A slowly turning wheel that lifts screws in a bench-top feeder overhangs from two 6001 bearings (12 x 28 x 8 mm), which need a common housing in an 8 mm upright plate. Measured from the plate's front face, the shaft's collar meets the front bearing 10 mm ahead and the gear's boss meets the rear one 14 mm behind, with an 8 mm spacer between the inner rings; the wheel's hub is 12 mm ahead, the gear's teeth are 16 mm behind, and the plate has a 36 mm bore and four M4 threads on a 48 mm circle. The wheel loads the shaft with 25 N at 46 mm ahead and the gear with up to 103 N, in a jam, at 20.5 mm behind; it runs indoors at 8.75 rpm, the inner rings are pressed on, and 400 housings are needed a year.

Two bearings only 16 mm apart must share one axis, so both seats are in one turned piece.

At worst the loads add up at the rear bearing: 25 x 40/16 + 103 x 26.5/16 = 233 N. That is little for the 4 mm of wall round the seats, so 6061 does, and it turns quickly.

The housing is 24 mm long, two bearings and the spacer, and stays 2 mm clear of hub and gear teeth. Between the seats, an 8 mm land with a 2 mm shoulder stops each outer ring. It is as long as the spacer, so pressing the inner rings home doesn't squeeze the balls.

The seats are 28 H7, in which the outer rings slide. They may, since the wheel's weight always presses on the same side of them.

The body is 35.96 mm across, to slip into the plate's bore. A 58 mm flange, 5 mm thick, lies on the plate's front and takes the four screws.

The model, in CadQuery:

```python
"""Bearing housing. z = 0 at its front end; seats 28 H7, into which the standing outer rings slide."""

import cadquery as cq

CLEAR = {2: 2.4, 3: 3.4, 4: 4.5, 5: 5.5}  # ISO 273 medium
BEARING_D, BEARING_W, BEARING_SLIP = 28, 8, 0.02  # 6001
HOUSING_Y, HOUSING_L, HOUSING_D, HOUSING_FLANGE, HOUSING_FLANGE_T, HOUSING_CIRCLE = 390, 24, 36, 58, 5, 48
PLATE_Y = 400


def turn(*profile):
    """Revolves a profile of (radius, z) about z."""
    return cq.Workplane("XZ").polyline(profile).close().revolve(360, (0, 0, 0), (0, 1, 0))


r, seat, face = HOUSING_D / 2 - 0.02, (BEARING_D + BEARING_SLIP) / 2, PLATE_Y - HOUSING_Y
housing = turn(
    (seat, 0), (r, 0), (r, face - HOUSING_FLANGE_T), (HOUSING_FLANGE / 2, face - HOUSING_FLANGE_T), (HOUSING_FLANGE / 2, face), (r, face), (r, HOUSING_L),
    (seat, HOUSING_L), (seat, HOUSING_L - BEARING_W), (seat - 2, HOUSING_L - BEARING_W), (seat - 2, BEARING_W), (seat, BEARING_W),
)
housing = housing.faces("<Z or >Z").edges().chamfer(0.5)
housing = (
    housing.copyWorkplane(cq.Workplane("XY", origin=(0, 0, face)))
    .polarArray(HOUSING_CIRCLE / 2, 45, 360, 4)
    .hole(CLEAR[4], HOUSING_FLANGE_T)
)

result = housing
```
